Three thousand of these gears are needed a year, three to a gripper. Each passes motion from a central rack to a sliding jaw at right angles to it, millimetre for millimetre.

Measured from the gear's axis, the pitch lines of both racks lie 8.5 mm away. Their teeth are module 1 with a 20° pressure angle, each thinned by 0.05 mm, and we want 0.1 mm backlash per mesh. The gear turns back and forth through 67° on a fixed, greased, hardened pin, 6 m6. It sits in an aluminium pocket 9 mm wide, whose floor is 11.5 mm from the axis; stray chips collect there. Each mesh carries up to 107 N, and the pin about 206 N.

A pitch radius of 8.5 mm at module 1 gives 17 teeth, about the fewest that a 20° hob cuts without undercutting them. One gear meshes with both racks, so the ratio is 1:1 whatever its size.

The gear is 8.8 mm wide, which leaves 0.2 mm in the pocket. Tooth bending is 107 / (8.8 × 1 × 0.3) = 41 MPa. Its 19 mm tip circle keeps 2 mm from the pocket's floor for chips. The teeth are thinned by 0.05 mm, which with the racks' own thinning makes the 0.1 mm backlash.

The 6.04 mm bore runs straight on the pin. The pressure is 206 / (6 × 8.2) = 4 MPa, low enough for greased hard steel without a bush. 16MnCr5 is turned, hobbed on its bore and case hardened; the bore and both faces are ground afterwards to remove distortion.

The part in CadQuery (millimetres):

```python
"""Pinion."""

import math
import cadquery as cq

SMALL_EDGE = 0.3
MODULE = 1
TEETH = 17
PRESSURE_ANGLE = 20
BACKLASH = 0.05  # taken off each tooth
ADDENDUM = MODULE
DEDENDUM = 1.25 * MODULE
TOOTH_PITCH = math.pi * MODULE
PITCH_R = MODULE * TEETH / 2
PINION_W = 8.8
PINION_BORE = 6.04  # runs greased on its shaft


def pinion_tooth():
    """One involute tooth on +x, rooted in the wheel."""
    angle = math.radians(PRESSURE_ANGLE)
    base, tip = PITCH_R * math.cos(angle), PITCH_R + ADDENDUM
    half = (TOOTH_PITCH / 2 - BACKLASH) / 2 / PITCH_R + math.tan(angle) - angle
    rolls = [math.sqrt((tip / base) ** 2 - 1) * k / 6 for k in range(7)]
    flank = []
    for t in rolls:
        r, a = base * math.hypot(1, t), half - t + math.atan(t)
        flank.append((r * math.cos(a), r * math.sin(a)))
    other_flank = [(x, -y) for x, y in reversed(flank)]
    foot_r = PITCH_R - 2 * MODULE
    foot = (foot_r * math.cos(half), foot_r * math.sin(half))
    return (
        cq.Workplane("XY")
        .moveTo(*foot)
        .lineTo(*flank[0])
        .spline(flank[1:], includeCurrent=True)
        .threePointArc((tip, 0), other_flank[0])
        .spline(other_flank[1:], includeCurrent=True)
        .lineTo(foot[0], -foot[1])
        .close()
        .extrude(PINION_W / 2, both=True)
    )


pinion = cq.Workplane("XY").circle(PITCH_R - DEDENDUM).extrude(PINION_W / 2, both=True)
tooth = pinion_tooth()
for i in range(TEETH):
    pinion = pinion.union(tooth.rotate((0, 0, 0), (0, 0, 1), 360 * i / TEETH))

pinion = (
    pinion.cut(cq.Workplane("XY").circle(PINION_BORE / 2).extrude(PINION_W, both=True))
    .edges(cq.selectors.RadiusNthSelector(0))
    .chamfer(SMALL_EDGE)
)

result = pinion
```
